Below each vacuum interrupter, a fixed contact leads the current to a pair of switch blades. Take the centre of the interrupter's foot as zero. The foot is 41 mm across and has an M10 thread 25 mm deep. The blades turn about a pivot 58 mm to the right and 245 mm below; they are 30 mm wide, reach 215 mm, stand 10 mm apart and arrive from the left, stopping upright. Between the two, the contact is cast into a resin floor that extends from 1 to 28 mm below zero. It carries 630 A, and 20 kA for 3 s, while a spring presses the interrupter down on it with 1.55 kN. For 150 switchboards, 3,600 are made a year.

Interrupter and blades are 58 mm apart sideways, so the contact is a crank-shaped block. At 3,600 a year a copper forging pays: it saves most of the cutting and leaves no joint in the current path. Its sides have 4° of draft.

The head is 40 mm across and carries an M10 stud, 23 mm long. The arm is 16 mm thick and about 19 mm deep, close to 300 mm², or 2.1 A/mm² at 630 A. The resin grips head and arm.

Two places need accurate faces: the top of the head, where the current enters from the interrupter's foot, and the tongue below the floor. The head's top is turned flat and square to the stud, in one clamping with the thread. Draft of 4° would slope it by 1.4 mm from middle to rim, so the forging needs 2 mm of stock there. The tongue is milled to 30 × 10 mm and 27 mm long. Its left edge narrows to 4 mm over 7 mm of width, so that the arriving blades are wedged apart rather than stubbed.

The model, in CadQuery:

```python
"""Service contact. A forging, cast into the resin floor. The interrupter screws on the stud of its head; the blades run on to the wedge of its tongue."""

import cadquery as cq

ISOLATE_PORT = (68, 1023)
POLE_U = 10
BAR_W = 30
BAR_T = 10
CONTACT_D, CONTACT_H, CONTACT_ARM, CONTACT_STUD = 40, 24, 16, 23
TONGUE_X, TONGUE_ROOT, TONGUE_L = ISOLATE_PORT[0] - POLE_U, -CONTACT_H - 4, 27
RELIEF = 2.5


def outline(points):
    """A sketch of the closed polygon through the points."""
    return cq.Sketch().face(cq.Wire.makePolygon([cq.Vector(x, y, 0) for x, y in points], close=True))


def turned(profile):
    """A profile of (diameter, length along the axis), revolved."""
    return (
        cq.Workplane("XZ")
        .polyline([(d / 2, z) for d, z in profile])
        .close()
        .revolve(360, (0, 0, 0), (0, 1, 0))
    )


tongue, root = TONGUE_X, TONGUE_ROOT
left, right, half = tongue - BAR_W / 2, tongue + BAR_W / 2, BAR_T / 2

# Arm, drafted both ways from the parting plane
arm_profile = (
    outline([(-8, -5), (-8, -CONTACT_H), (left - 2, -CONTACT_H), (left - 2, root - TONGUE_L), (right + 2, root - TONGUE_L), (right + 2, -5)])
    .vertices("not >XY")
    .fillet(3)
    .reset()
    .vertices(">XY")
    .fillet(8)
    .reset()
)
arm = cq.Workplane("XZ").placeSketch(arm_profile).extrude(CONTACT_ARM / 2, both=True, taper=4)

# Head
head_profile = (
    outline([(0, 0), (CONTACT_D / 2, 0), (CONTACT_D / 2, 4 - CONTACT_H), (0, 2 - CONTACT_H)])
    .vertices(">(1,-1,0)")
    .chamfer(2)
    .reset()
)
head = cq.Workplane("XZ").placeSketch(head_profile).revolve(360, (0, 0, 0), (0, 1, 0))

stud = turned([(0, 0), (8, 0), (8, RELIEF), (10, RELIEF), (10, CONTACT_STUD - 1), (8, CONTACT_STUD), (0, CONTACT_STUD)])  # M10

# Wedge of the tongue, and the stock machined away around it
wedge = (
    cq.Workplane("XY", origin=(0, 0, root))
    .polyline([(left, -2), (left + 7, -half), (right, -half), (right, half), (left + 7, half), (left, 2)])
    .close()
    .extrude(-TONGUE_L)
    .edges("|Z")
    .fillet(2)
)
waste = (
    cq.Workplane("XY", origin=(tongue, 0, root))
    .rect(2 * BAR_W, 2 * CONTACT_ARM)
    .extrude(-TONGUE_L)
    .cut(wedge)
)

result = arm.union(head).union(stud).cut(waste)
```
